The cabinet of a laboratory plasma cleaner gets a lift-off cover, and this is its top. Heights z are in mm from the bench, y runs back from the front panel's outer face.

Front and rear panels have their outer faces at y 0 and 366.1 and their upper edges at z 422.5. Each offers one M4 thread on the cabinet's centre line at z 413.5, entered from outside. Allow for coats of 0.08 on both parts, and for the scatter of bends.

A side sheet closes each end. Their inner faces are 353 apart, and at the top they reach from y −1.9 to 368 and up to z 424. These corners are in plain view and must look closed.

Flowmeters on the front panel stand as high as z 406, and so do the side sheets' rear flanges. Nothing is mounted on the top. We build 150 a year.

This top closes the cabinet and is fixed front and rear on its centre line. It is 1.5 mm DC01, laser cut with two folds, 353 mm wide and 369.9 mm long.

- **Lips:** front and rear edges turn down 17 mm, to z 407. That is deep enough for the screw holes, with 3.75 mm of metal below each, and ends 1 mm above the flowmeters and the side sheets' flanges.
- **Play:** each lip stands 0.4 mm off its panel. Two coats take 0.16 mm, and the rest is for the bends. The holes are 5.5 mm for M4, so the cover can shift 0.75 mm any way and still be screwed on.
- **Corners:** the lips run the whole width and butt against the side sheets. The seams are welded and ground flush, and the cover is powder coated only afterwards, because welding would burn the coat.
- **Edges:** the cut edges are brushed before welding, since hands meet them when the cover is off.

CAD program (build123d, mm):

```python
"""Cover top. Its sheet's underside lies on z = 0, which is 422.5 over the bench; y runs back from the front panel's outer face."""

from build123d import *

WIDTH, DEPTH, TOP = 356, 368, 424
SHEET = 1.5  # every bend has an inside radius of one thickness
COVER_PLAY, COVER_HOLE = 0.4, 5.5  # on each side of the chassis, for two coats of 0.08 and the bends' scatter
COVER_X, LIP_Y = WIDTH / 2 - SHEET, -SHEET - COVER_PLAY
REAR_Y = DEPTH + LIP_Y
LIP = 17
LIP_SCREW_Z = TOP - 10.5
UP = (Align.CENTER, Align.CENTER, Align.MIN)
CUT = Mode.SUBTRACT


def rear(x, y, z, turn=0):
    return Location((x, y, z), (-90, 0, 180 + turn))


def fold(side, outside, start, end, height, t=SHEET):
    """Bend and leg of a square flange on a sheet that lies from z = 0 to t. side: "+x", "-x", "+y" or "-y"; outside: where its
    outer face lies; it runs from start to end; height: over the outside, upward or, if negative, downward."""
    way = 1 if side[0] == "+" else -1
    rise = 1 if height > 0 else -1
    u, v = outside - 2 * t * way, 2 * t if height > 0 else -t
    tip = v + height - 2 * t * rise
    with BuildPart() as flange:
        with BuildSketch(Plane.XZ.offset(-end) if side[1] == "x" else Plane.YZ.offset(start)):
            with Locations((u, v)):
                Circle(2 * t)
                Circle(t, mode=CUT)
            with Locations((u + t * way, v - t * rise)):
                Rectangle(2 * t, 2 * t, mode=Mode.INTERSECT)
            with Locations((outside - way * t / 2, (v + tip) / 2)):
                Rectangle(t, abs(tip - v))
        extrude(amount=end - start)
    return flange.part


with BuildPart() as top:
    with Locations((0, REAR_Y / 2)):
        Box(2 * COVER_X, DEPTH - LIP_Y - 4 * SHEET, SHEET, align=UP)
    add(fold("-y", LIP_Y, -COVER_X, COVER_X, -LIP))
    add(fold("+y", DEPTH, -COVER_X, COVER_X, -LIP))
    with Locations(rear(0, REAR_Y / 2, LIP_SCREW_Z - TOP + SHEET)):
        Cylinder(COVER_HOLE / 2, 2 * DEPTH, mode=CUT)

result = top.part
```
